Link the top of a pan shaft to the frame that turns with it. The shaft passes through a fixed carrier, so the frame holds it below, and this part must hold it above.

Let the shaft's axis be x = y = 0 and its shoulder z = 0. Above the shoulder stands a flatted end, 11.9 x 7.9 mm with round ends and its long side along x, 7.5 mm high and tapped M5. The frame's top face is also at z = 0, from x = 42 to 58 and 34 mm wide, with M4 threads at x = 50, y = ±9. A clutch nut ends 0.9 mm below z = 0, and a fixed gear support passes 2 mm below. The cover turns with the frame; its inside is 15 mm above z = 0 at the shaft, and slopes down to 13.6 mm at x = 58.

The drive puts at most 5.6 N m into the shaft before its clutch slips. It's dry in there. Make 200 a year.

Nothing may hang below z = 0, so this is a flat plate between shaft and frame. It is 34 mm wide like the frame's top, 75 mm long, and half round at the shaft, where corners would carry nothing.

It is 8 mm thick: half a millimetre more than the flatted end, so that a washer and screw clamp it down on the shoulder. With a washer and a low head on top it still fits under the cover.

A 12 x 8 mm slot fits the shaft's end with 0.05 mm of play on each side. If this end carried the whole 5.6 N m, the two screws, 50 mm away, would see only 112 N sideways, which their clamping holds. Their holes are 4.5 mm, so the plate can settle on the shaft before they are tightened.

Aluminium 6061-T6, milled from plate and anodised.

The part in CadQuery (millimetres):

```python
"""Head bridge."""

import cadquery as cq

FRAME_HALF = 17


def make_head_bridge():
    return (
        cq.Workplane("XY")
        .moveTo(0, -FRAME_HALF)
        .lineTo(58, -FRAME_HALF)
        .lineTo(58, FRAME_HALF)
        .lineTo(0, FRAME_HALF)
        .threePointArc((-FRAME_HALF, 0), (0, -FRAME_HALF))
        .close()
        .extrude(8)
        .cut(cq.Workplane("XY").slot2D(12, 8).extrude(8))
        .cut(cq.Workplane("XY").pushPoints([(50, -9), (50, 9)]).circle(4.5 / 2).extrude(8))
    )


result = make_head_bridge()
```
